Needed at 400,000 a year, this compound gear is the first reduction behind the motor in a robot vacuum's wheel drive, and turns at up to 2,760 rpm on a fixed 2.5 mm steel pin, in grease. It runs between two 4.8 mm bosses 10.6 mm apart; from the lower boss's face, a brass 14-tooth pinion of module 0.5 (shift +0.3) reaches from 6.4 to 11.4 mm at 13 mm centres, and a nylon 40-tooth wheel of module 0.6 (shift -0.3) lies from 1.5 to 5.7 mm at 16.2 mm centres. The ratios are 2.71 in and 2.86 out, and a stalled motor puts 38 mN m through the gear.

The ratios and centres fix a 38-tooth wheel and a 14-tooth pinion. I mould them as one piece in acetal, which runs well on steel and against both brass and nylon.

The wheel is 3 mm wide and starts 7 mm above the lower boss, so it passes the nylon wheel beneath with 1.3 mm to spare. That gap allows for float and tilt. The output pinion is solid and covers the nylon wheel's whole face. At stall its teeth carry 38 / 4.2 = 9 N.

The wheel is cored to a 1.6 mm web, with 1.35 mm of rim under the teeth. The bore is 2.7 mm for free running, and the 5.2 mm hub leaves 0.2 mm of play at each end.

Three gates sit on the pinion's end face, 0.6 mm behind the hub's end. A gate pip of up to 0.5 mm therefore stays behind the hub's running end.

The model, in FreeCAD:

```python
"""First gear, on the Z axis. The lower boss's face, from which the brief measures, is at z = 1.8."""

import math
import FreeCAD as App
import Part
from FreeCAD import Vector

DRAFT = 0.6  # degrees; this gear's hub and core take it
LEAN = math.tan(math.radians(DRAFT))


def polar(radius, angle):
    return Vector(radius * math.cos(math.radians(angle)), radius * math.sin(math.radians(angle)), 0)


PINION_TEETH, PINION_SHIFT, PRESSURE_ANGLE = 14, 0.3, 20
MODULES, WHEEL_TEETH = (0.5, 0.6, 0.7, 0.8), (38, 40, 43, 38)
BACKLASH = 0.08  # off each gear's tooth, in modules
LID_BOSS_TOP = 1.8
DECK_BOSS_END = 12.4
GEAR_BORE, GEAR_HUB_D, GEAR_WEB, END_PLAY = 2.7, 5.2, 1.6, 0.2  # the end play is that at each end
GEAR_RIM = 2.7  # under the teeth, in modules: 1.2 tooth depths
GEAR_FOOT, GEAR_HEAD = LID_BOSS_TOP + END_PLAY, DECK_BOSS_END - END_PLAY
UPPER_LEVEL = 8.8
FACES = (3, 4.2, 4.8, 5.2)  # face width of each stage's wheel
PINION_ENDS = (2.6, 13.8, 2.3)  # the heights at which the compound gears' pinions end
DECK_UNDER = 14.4
LEAD_IN = 0.3
COLLAR = 1.5
COLLAR_TOP = DECK_UNDER - END_PLAY
OUTPUT_HEAD = COLLAR_TOP - COLLAR
GATES, GATE_D, GATE_SINK, GATE_PIP = 3, 0.8, 0.6, 0.5
GATE_RADII = (3.15, 3.3, 3.7, 3.8)
GATE_ENDS = ((GEAR_FOOT, -1), (PINION_ENDS[1], 1), (GEAR_FOOT, -1), (OUTPUT_HEAD, 1))  # the gated end of each gear, and the way it faces


def level(z):
    return Vector(0, 0, z)


def boss(d, foot, tip):
    """Drafted round boss or core: d at the height foot, narrowing toward the height tip."""
    wide, narrow = d / 2, d / 2 - abs(tip - foot) * LEAN
    if tip > foot:
        return Part.makeCone(wide, narrow, tip - foot, level(foot))
    return Part.makeCone(narrow, wide, foot - tip, level(tip))


def bore(d, mouth, floor, lead_in):
    """Straight hole from the height mouth to the height floor, with a chamfer at the mouth."""
    way = Vector(0, 0, 1 if floor > mouth else -1)
    hole = Part.makeCylinder(d / 2, abs(floor - mouth), level(mouth), way)
    return hole.fuse(Part.makeCone(d / 2 + lead_in, d / 2, lead_in, level(mouth), way))


def root_radius(module, teeth, shift):
    return module * (teeth / 2 - 1.25 + shift)


def tip_radius(module, teeth, shift):
    return module * (teeth / 2 + 1 + shift)


def gear_outline(module, teeth, shift):
    """Involute teeth with round roots; the first tooth points along +X."""
    pressure = math.radians(PRESSURE_ANGLE)
    base, tip, root = module * teeth / 2 * math.cos(pressure), tip_radius(module, teeth, shift), root_radius(module, teeth, shift)
    at_base = (math.pi / 2 + 2 * shift * math.tan(pressure) - BACKLASH) / teeth + math.tan(pressure) - pressure
    foot = max(base * 1.001, root + 0.35 * module)
    rolls = [math.acos(base / (foot + (tip - foot) * part**1.5)) for part in (0, 0.25, 0.5, 0.75, 1)]
    flank = [(base / math.cos(roll), math.degrees(at_base - math.tan(roll) + roll)) for roll in rolls]
    pitch = 360 / teeth
    edges = []
    for angle in (k * pitch for k in range(teeth)):
        rise = [polar(r, angle - half) for r, half in flank]
        fall = [polar(r, angle + half) for r, half in flank[::-1]]
        for points in (rise, fall):
            curve = Part.BSplineCurve()
            curve.interpolate(points)
            edges.append(curve.toShape())
            if points is rise:
                edges.append(Part.Arc(rise[-1], polar(tip, angle), fall[0]).toShape())
        next_foot = polar(flank[0][0], angle + pitch - flank[0][1])
        edges.append(Part.Arc(fall[-1], polar(root, angle + pitch / 2), next_foot).toShape())
    return Part.Face(Part.Wire(edges))


def wheel_outline(stage):
    return gear_outline(MODULES[stage], WHEEL_TEETH[stage], -PINION_SHIFT)


def pinion_outline(stage):
    return gear_outline(MODULES[stage], PINION_TEETH, PINION_SHIFT)


def rim_bore(stage):
    """The diameter to which a wheel is cored out inside its rim."""
    return 2 * (root_radius(MODULES[stage], WHEEL_TEETH[stage], -PINION_SHIFT) - GEAR_RIM * MODULES[stage])


def gate_spots(stage):
    return [polar(GATE_RADII[stage], k * 360 / GATES) for k in range(GATES)]


def sunk_gates(stage):
    """Gates sunk behind a gear's end, each with the longest pip that is allowed. Here the pinion's end face already lies that deep, so no well is cut."""
    end, way = GATE_ENDS[stage]
    middle = end - way * (GATE_SINK - GATE_PIP / 2)
    return [Part.makeCylinder(GATE_D / 2, GATE_PIP, spot + level(middle - GATE_PIP / 2)) for spot in gate_spots(stage)]


stage = 0

top = UPPER_LEVEL + FACES[stage]
wheel = wheel_outline(stage).translated(level(UPPER_LEVEL)).extrude(level(FACES[stage]))
wheel = wheel.cut(boss(rim_bore(stage), top, UPPER_LEVEL + GEAR_WEB))
pinion = pinion_outline(stage + 1).translated(level(PINION_ENDS[stage])).extrude(level(UPPER_LEVEL - PINION_ENDS[stage]))
gear = wheel.fuse(pinion)
gear = gear.multiFuse(sunk_gates(stage))
gear = gear.fuse(boss(GEAR_HUB_D, UPPER_LEVEL, GEAR_HEAD))
gear = gear.fuse(boss(GEAR_HUB_D, UPPER_LEVEL, GEAR_FOOT)).removeSplitter()
gear = gear.cut(bore(GEAR_BORE, GEAR_HEAD, GEAR_FOOT, LEAD_IN)).removeSplitter()

result = gear
Part.show(result)
```
